- Snap-on black front for 12 ports of a patch panel, two rows of six; four sit side by side at 105 mm pitch.
- Datum, in mm: x from its middle, z from the panel's mid-height, y rearward from the frames' front plane.
- RJ45 plugs pass at x ±8.75, ±26.25 and ±43.75, z -12.7 and +9.1: body 11.68 x 6.6, latch 6.1 wide below it. Jack faces, 14.5 wide, lie just behind the plane.
- Panel height 43.6; steel end plates stand 1.5 proud.
- Frame walls: outer ones from z ±20.8, with slots 2.6 x 1.4 at y 7.0, x 0 and ±35; middle ones fill z ±1. The frame's rear wall starts at y 9.
- One label per row: 98.4 x 5.4, 0.45 thick, with a tongue 1.3 long and 3.0 wide at each end; changed by fingernail.
- -20 to +70 °C, UL 94 V-0. 80,000 a year.

Windows, label holders and snaps in one piece, 80,000 times a year, point to injection moulding in ABS V-0. The plate is 1.5 mm thick, level with the end plates, and 104.4 mm long, which leaves a 0.6 mm seam for growth in heat.

Windows of 12.4 x 7.4 mm clear a plug by 0.36 mm a side, with a 6.5 mm notch below for its latch.

Six hooks stand in the 3.0 mm gaps between jacks. They are 2.4 mm wide and 1 mm thick. Their barbs enter the slots by 0.55 mm, which strains the root about 2 % during snapping. Slides in the mould free the barbs. Short forks straddle the middle walls with 0.1 mm of play and set the windows' height.

Each label lies in a field 0.5 mm deep, its tongues under two lips. Holes from the back hollow out the lips, so they need no slide. A notch at mid-field admits a fingernail.

The model, in CadQuery:

```python
"""Bezel. Twelve plug windows and two label fields. It lies face up: z = 0 is its back, just ahead of the jack faces."""

import math

import cadquery as cq

HEIGHT = 43.6
ROW = HEIGHT / 2
PITCH = 17.5
PER_GROUP = 6
GROUP_PITCH = PITCH * PER_GROUP
FRAME_T = 1
HOOK_SLOT, HOOK_Y, HOOK_PITCH = (2.6, 1.4), -7, 2 * PITCH  # far back, so that the bezels' hooks are long enough to bend
PLATE_T = 1.5
BEZEL_T, BEZEL_R, EDGE_R, SEAM, DRAFT = PLATE_T, 0.7, 0.5, 0.6, 1
WINDOW, NOTCH, WINDOW_Z = (12.4, 7.4), (6.5, 3.4), 9.1
FIELD, FIELD_Z, FIELD_FLOOR = (99, 6), 17.2, 1
LIP, TUCK_L, TUCK_HOLE = (2.2, 5.4, 1), 1.3, (4.3, 3.6)  # lips over the labels' ends
NAIL_NOTCH = (3.2, 2.6)  # under the middle of a label's lower edge
HOOK_W, HOOK_T, HOOK_TAPER, HOOK_L, HOOK_ROOT_R = 2.4, 1, 0.15, 8, 0.3
BARB, BARB_LAND, HOOK_PLAY = 0.55, 0.2, 0.1
FORK_L, FORK_T, FORK_PLAY = 1.8, 1, 0.1
HOOK_FACE = ROW - FRAME_T


def spaced(pitch, count):
    return [(i - (count - 1) / 2) * pitch for i in range(count)]


WINDOW_YS, FIELD_YS = [WINDOW_Z - ROW, WINDOW_Z], [FIELD_Z - ROW, FIELD_Z]


def bezel_hook():
    # Stands between two jacks, off the inside of a flange by its root's radius, with its barb in the flange's slot
    shoulder = HOOK_Y + HOOK_SLOT[1] / 2 - HOOK_PLAY
    outer, inner = -HOOK_ROOT_R, -HOOK_ROOT_R - HOOK_T
    roots = cq.selectors.BoxSelector((-1, HOOK_FACE + inner - 0.1, -0.1), (1, HOOK_FACE + outer + 0.1, 0.1))
    return (
        cq.Workplane("YZ", origin=(0, HOOK_FACE, 0))
        .polyline([(-2 * HOOK_T, FIELD_FLOOR), (-2 * HOOK_T, 0), (inner, 0), (inner + HOOK_TAPER, -HOOK_L), (-HOOK_PLAY, -HOOK_L),
                   (BARB, shoulder - BARB_LAND), (BARB, shoulder), (outer, shoulder), (outer, 0), (BARB, 0), (BARB, FIELD_FLOOR)])
        .close()
        .extrude(HOOK_W / 2, both=True)
        .edges(roots)
        .fillet(HOOK_ROOT_R)
    )


def window_outline(grow):
    w, h = WINDOW[0] / 2 + grow, WINDOW[1] / 2 + grow
    n, sill = NOTCH[0] / 2 + grow, -h - NOTCH[1]
    return [(n, sill), (n, -h), (w, -h), (w, h), (-w, h), (-w, -h), (-n, -h), (-n, sill)]


bezel = (
    cq.Workplane("XY")
    .placeSketch(cq.Sketch().rect(GROUP_PITCH - SEAM, HEIGHT).vertices().fillet(BEZEL_R))
    .extrude(BEZEL_T, taper=DRAFT)
    .faces(">Z")
    .edges()
    .fillet(EDGE_R)
)

# The windows widen towards the back
window = (
    cq.Workplane("XY")
    .polyline(window_outline(BEZEL_T * math.tan(math.radians(DRAFT))))
    .close()
    .workplane(offset=BEZEL_T)
    .polyline(window_outline(0))
    .close()
    .loft(ruled=True)
)
for x in spaced(PITCH, PER_GROUP):
    for y in WINDOW_YS:
        bezel = bezel.cut(window.translate((x, y, 0)))

fields = (
    cq.Workplane("XY", origin=(0, 0, BEZEL_T))
    .pushPoints([(0, y) for y in FIELD_YS])
    .rect(*FIELD)
    .extrude(FIELD_FLOOR - BEZEL_T, taper=DRAFT)
)
bezel = bezel.cut(fields)

# A label tucks under a low lip at each end of its field, which a hole from the back hollows out
lip_x = (FIELD[0] + LIP[0]) / 2
lips = (
    cq.Workplane("XY", origin=(0, 0, BEZEL_T))
    .pushPoints([(x, y) for x in (-lip_x, lip_x) for y in FIELD_YS])
    .rect(*LIP[:2])
    .extrude(LIP[2], taper=DRAFT)
)
tuck_x = (FIELD[0] + 2 * TUCK_L - TUCK_HOLE[0]) / 2
tuck_holes = (
    cq.Workplane("XY")
    .pushPoints([(x, y) for x in (-tuck_x, tuck_x) for y in FIELD_YS])
    .rect(*TUCK_HOLE)
    .extrude(BEZEL_T)
)
# A fingernail gets under the label through this notch
nail_notches = (
    cq.Workplane("XY")
    .pushPoints([(0, y - FIELD[1] / 2) for y in FIELD_YS])
    .rect(*NAIL_NOTCH)
    .extrude(BEZEL_T)
    .edges("|Z")
    .fillet(EDGE_R)
)
bezel = bezel.union(lips).cut(tuck_holes).cut(nail_notches)

columns = spaced(HOOK_PITCH, PER_GROUP // 2)
hook = bezel_hook()
for x in columns:
    for turn in (0, 180):
        bezel = bezel.union(hook.rotate((0, 0, 0), (0, 0, 1), turn).translate((x, 0, 0)))

# Forks straddle the two middle flanges and set the windows' height on the frames
fork_y = FRAME_T + FORK_PLAY + FORK_T / 2
forks = (
    cq.Workplane("XY")
    .pushPoints([(x, y) for x in columns for y in (-fork_y, fork_y)])
    .rect(HOOK_W, FORK_T)
    .extrude(-FORK_L, taper=DRAFT)
)
bezel = bezel.union(forks)

result = bezel
```
